A rod seal of 7 x 10 x 2.1 mm sits in a 10 mm recess with its lips facing down toward the air, and needs something to hold it there when the 7 mm rod drags it downward with less than 10 N. Going down from the recess's floor, the recess ends at 2.9 mm, a 118° cone opens to a 12 mm bore at 3.5 mm, and a snap ring of 1 mm wire begins at 4.6 mm. Air must still reach the lips, the rod must not be scratched, and the yearly need is 600.

The load is small and the shape is round, so free-cutting brass, turned and parted from bar, is enough. It is also softer than the rod, should they ever touch.

The flange is 11.9 mm across and 1.2 mm thick. Its chamfered upper edge seats against the cone. The snap ring's round wire stands 0.5 mm into the bore and holds the flange from below by its lower chamfer, with 0.24 mm of play. A nose 9.8 mm across and 0.8 mm long reaches into the recess, even at the bottom of that play. Without it the seal could slide down far enough for its outer lip to leave the recess's wall.

The nose stops 0.4 mm short of the seal, so the lips aren't squeezed. The 7.5 mm bore clears the rod by 0.27 mm all round and lets the air through to the lips.

CAD program (build123d, mm):

```python
"""Stopper ring, nose up; z = 0 is the flange's underside, 4.5 mm below the recess's floor when the ring is seated on the cone."""

from build123d import *

EDGE = 0.3  # the flange's broken outer edges
ROD_D = 7
GLAND_D = 12
STOPPER_D, STOPPER_BORE, STOPPER_T = GLAND_D - 0.1, ROD_D + 0.5, 1.2
SEAL_D = 10
STOPPER_NOSE_D, STOPPER_NOSE_L = SEAL_D - 0.2, 0.8  # enters the seal's recess, and keeps the outer lip on its wall
UP = (Align.CENTER, Align.CENTER, Align.MIN)

with BuildPart() as ring:
    Cylinder(STOPPER_D / 2, STOPPER_T, align=UP)
    chamfer(ring.edges().filter_by(GeomType.CIRCLE), EDGE)
    Cylinder(STOPPER_NOSE_D / 2, STOPPER_T + STOPPER_NOSE_L, align=UP)
    Hole(STOPPER_BORE / 2, STOPPER_T + STOPPER_NOSE_L)

result = ring.part
```
